This is the outer half of a walking robot's left thigh. From the hip axis, x points outward from the thigh's middle plane, y back, z up. The knee's drive sits on the hip axis, its face at x 5 and its body outward: eight M5 threads on a 100 mm circle, one of them 30 degrees from the top toward the back, and a 90 mm rim 4 mm proud. At z -340 a bearing, 30 mm outside, fills x 22 to 32 and takes 4.5 kN. The inner half offers a ring at x -1 with six M4 threads and a 6 mm dowel on a 118 mm circle (from the top toward the back, the threads stand every 40 degrees from -55 to 145, the dowel at 85), and a flat at x -21 with M5 holes at y -1, z -125, -160, -192 and -240 and 6 mm dowels at z -76 and -216. A link carrying 16 kN moves at x -17 to -6.5, ahead of y -11. Below z -252 the shank needs x -21 to 21. A cable runs down outside, under a cover that two M3 screws hold at x 4, y -14, z -120 and -200. 50 a year.

The link pulls drive and knee together with 16 kN, so the frame has to be stiff between them and still leave the link its room. I mill it from solid 7075.

Behind y -7.5 a column reaches in to the inner half's flat, 48 mm from the outer face; the link passes it with 3.9 mm to spare. Ahead of it the outer face has a pocket 23 mm deep for the cable, over a floor of 9.5 mm.

The drive's wall is 6 mm thick. Its recess is 3.97 mm deep for the 4 mm rim, so the screws nip the output bearing. Below z -252 only a 6 mm cheek is left, outside the shank, with a 48 mm boss for the bearing: 4,500/(30 x 10) = 15 MPa on its seat.

The three dowel holes are reamed together with the inner half, because three pins leave no room for separate errors.

CAD program (CadQuery, mm):

```python
"""Left thigh frame. The thigh's outer side: it holds the knee module, and its outer pocket is the cable's way."""

import math
import cadquery as cq

FAR = 2000


def sin(degrees):
    return math.sin(math.radians(degrees))


def cos(degrees):
    return math.cos(math.radians(degrees))


THIGH = 340


def belt(plane, *wheels):
    """The outline of a belt that runs anticlockwise round circles (u, v, radius); a negative radius presses in from outside."""
    spans = []
    for (u, v, r), (p, q, s) in zip(wheels, wheels[1:] + wheels[:1]):
        turn = math.atan2(q - v, p - u) - math.acos((r - s) / math.hypot(p - u, q - v))
        out = math.cos(turn), math.sin(turn)
        spans.append(((u + out[0] * r, v + out[1] * r), (p + out[0] * s, q + out[1] * s)))
    path = plane.moveTo(*spans[0][0])
    for (_, b), (c, _) in zip(spans, spans[1:] + spans[:1]):
        path = path.lineTo(*b).tangentArcPoint(c, relative=False)
    return path.close()


def across(x):
    """A workplane in (y, z), laid across the X axis."""
    return cq.Workplane("YZ", origin=(x, 0, 0))


def block(x0, x1, y0, y1, z0, z1):
    return cq.Workplane("XY").box(x1 - x0, y1 - y0, z1 - z0, centered=False).translate((x0, y0, z0))


def holes(x, places, d, depth):
    """Round tools that run along X from each place (y, z)."""
    return across(x).pushPoints(places).circle(d / 2).extrude(depth)


CLEAR = {4: 4.5, 5: 5.5}
SUNK_HEAD = 2.24  # ISO 10642: head diameter to thread
SLIP = 0.02
BEARING_FIT = 0.01  # interference of bearing seats: k5 shafts, N7 bores
NIP = 0.03  # the outer ring stands proud of its recess, so that the screws clamp both rings

# The knee's module
KNEE_NOSE = 7  # how far the output face stands before the housing
KNEE_ROLLER_D = 90
KNEE_PROUD = 4  # how far that bearing stands out of the housing; its rim is the module's pilot
KNEE_MOUNT = (5, 100, 8)  # thread, bolt circle, count

FRAME_HALF, PLATE = 27, 6
CRANK_T = 4.5
wall = 5
CRANK_X = wall - KNEE_NOSE - CRANK_T
KNEE_BEARING = (17, 30, 10)
KNEE_BALL = 25
KNEE_BOSS_R = 24
KNEE_SEAT = round(KNEE_BEARING[1] - BEARING_FIT, 3)  # the shaft's nut holds each bearing against its shoulder
GAP_HALF = FRAME_HALF - PLATE
KNEE_BOSS_X = GAP_HALF + 1 + KNEE_BEARING[2]
RIM_X = wall - KNEE_NOSE + 1
RIM_D = 127
RIM_CIRCLE = 118
RIM_DOWEL, *RIM_SCREWS = ((RIM_CIRCLE / 2 * sin(turned), RIM_CIRCLE / 2 * cos(turned)) for turned in (85, *range(-55, 146, 40)))
THIGH_SCREWS = [(-1, -125), (-1, -160), (-1, -192), (-1, -240)]
THIGH_POCKET_X = 4
THIGH_DOWELS = [(-1, -76), (-1, -216)]
THIGH_POSTS = [(-14, -120), (-14, -200)]

thread, mount_circle, mount_count = KNEE_MOUNT
r = math.ceil(mount_circle / 2 + SUNK_HEAD * thread / 2 + 0.8)

# Plate and knee boss
frame = belt(
    across(-GAP_HALF),
    (0, 0, RIM_D / 2), (-95, -75, -40), (-22, -270, 30), (0, -THIGH, KNEE_BOSS_R), (26, -296, -20), (66, -135, -60),
).extrude(FRAME_HALF + GAP_HALF)
frame = frame.union(holes(GAP_HALF, [(0, -THIGH)], 2 * KNEE_BOSS_R, KNEE_BOSS_X - GAP_HALF))

# Steps in the plate's two sides
frame = (
    frame
    .cut(block(wall, FAR, -FAR, FAR, -r, FAR))
    .cut(block(-FAR, RIM_X, -FAR, FAR, -RIM_D / 2 - 0.5, FAR))
    .cut(block(-FAR, CRANK_X + 1, -FAR, -7.5, -FAR, FAR))
    .cut(block(-FAR, GAP_HALF, -FAR, FAR, -FAR, 88 - THIGH))
)

# The cable's pocket, and its way in from the module
frame = (
    frame
    .cut(block(THIGH_POCKET_X, 100, -46, -6, -246, -66).edges("|X").fillet(10))
    .cut(block(wall + 6, 100, -24, 0, -90, 0).edges("|X").fillet(9))
)

# Knee bearing's seat
frame = (
    frame
    .cut(holes(GAP_HALF, [(0, -THIGH)], KNEE_BALL + 1, 100))
    .cut(holes(GAP_HALF + 1, [(0, -THIGH)], KNEE_SEAT, 100))
)

# The module's bore, the pilot recess that clamps the bearing, and the screw holes
frame = (
    frame
    .cut(across(wall).circle(KNEE_ROLLER_D / 2 + SLIP).extrude(-(KNEE_PROUD - NIP)))
    .cut(across(wall).circle(KNEE_ROLLER_D / 2 - 2).extrude(-KNEE_NOSE))
)
mount_face = cq.Plane(origin=(RIM_X, 0, 0), xDir=(0, cos(30), -sin(30)), normal=(-1, 0, 0))
frame = (
    frame
    .copyWorkplane(cq.Workplane(mount_face))
    .polarArray(mount_circle / 2, 0, 360, mount_count)
    .cskHole(CLEAR[thread], SUNK_HEAD * thread, 90, depth=KNEE_NOSE - 1)
)

# Screws, dowels and posts
frame = (
    frame
    .cut(holes(RIM_X, RIM_SCREWS, CLEAR[4], wall - RIM_X))
    .cut(holes(RIM_X, [RIM_DOWEL], 6, wall - RIM_X))
    .cut(holes(-GAP_HALF, THIGH_SCREWS, 5, 11.5))
    .cut(holes(-GAP_HALF, THIGH_DOWELS, 6, 10))
    .cut(holes(THIGH_POCKET_X, THIGH_POSTS, 3, -5.5))
)

result = frame
```
